The wings of a small aircraft are flat underneath, and this skin closes the inner part of each of four half wings, two left and two right: 40 a year. Dimensions are x out from the aircraft's centreline and y back from the leading edge, in mm. The nose skin ends at y 284 and the trailing-edge wedge lies at y 778 to 797. Ribs with bonding flanges stand at x 340, 710, 1135 and 1552, and the next skin starts at x 1570. At x 800, two pairs of lugs pass down through the skin at y 310 and 480, each pair 57 mm wide along x and 50 mm along y. A cable grommet for a 40 mm hole sits at y 397. Spars carry the wing's bending; the skin holds up to 1.9 kPa of air pressure.

Because the underside is flat, the skin is a plain laser-cut sheet, and one part serves both hands when turned over. It runs from x 335 to 1570, so its outer edge meets the next skin on the last rib's flange. Its front edge starts at y 266 and laps the nose skin by 18 mm for the glue.

I use 0.46 mm 5052 to save weight, since the spars take the bending. The widest gap between ribs is 425 mm. Treated as a stretched membrane at 1.9 kPa, the sheet bulges about 4 mm with 21 MPa in it. It will dent easily, which is the price of the thin gauge.

The lug openings are 60.8 x 54 mm and leave about 2 mm all round, with 2 mm corner radii. The grommet has its 40 mm hole. The next skin also has 14 mm holes at y 555, for servo leads. At x 800 every lead enters through the 40 mm grommet, so the hole would stand open here and I leave it out.

The model, in CadQuery:

```python
"""Inner lower skin.

x = 0 is the middle of the skin's length, 952.5 mm out from the aircraft's centreline; y runs back from the leading edge.
"""

import cadquery as cq

CHORD = 800
SKIN_T = 0.46
LOWER_START = 266
SPARS = {"front": (310, 50.8, 76.2), "rear": (480, 44.45, 44.45)}  # from the leading edge, width, height
WINGS = {"Canard": (1160, 540, 0, 3530), "Wing": (4330, 1536, 6.3, 4323)}  # leading edge, underside at the centreline, droop, half span
POD_FIRST, POD_PITCH = 800, 875
POD_STATIONS = [POD_FIRST + POD_PITCH * k for k in range(4)]
SKIN_BAYS = {"Inner": (335, 1570), "Outer": (1570, WINGS["Canard"][3]), "Tip": (WINGS["Canard"][3], WINGS["Wing"][3])}
LUG_W = 50
HARNESS_HOLE = (397, 42, 40)
SPINE = 50.8


def bay_stations(bay, stations):
    first, last = SKIN_BAYS[bay]
    return [station - (first + last) / 2 for station in stations if first < station < last]


bay = "Inner"

first, last = SKIN_BAYS[bay]
pods = bay_stations(bay, POD_STATIONS)

skin = (
    cq.Workplane("XY")
    .box(last - first, CHORD - LOWER_START, SKIN_T, centered=(True, False, True))
    .translate((0, LOWER_START, 0))
)

# the pod's lugs
lugs = (
    cq.Workplane("XY")
    .pushPoints([(x, y) for x in pods for y, _, _ in SPARS.values()])
    .rect(SPINE + 10, LUG_W + 4)
    .extrude(SKIN_T, both=True)
    .edges("|Z")
    .fillet(2)
)

# the cable grommet, for every lead that enters here
grommet = (
    cq.Workplane("XY")
    .pushPoints([(x, HARNESS_HOLE[0]) for x in pods])
    .circle(HARNESS_HOLE[2] / 2)
    .extrude(SKIN_T, both=True)
)

result = skin.cut(lugs).cut(grommet)
```
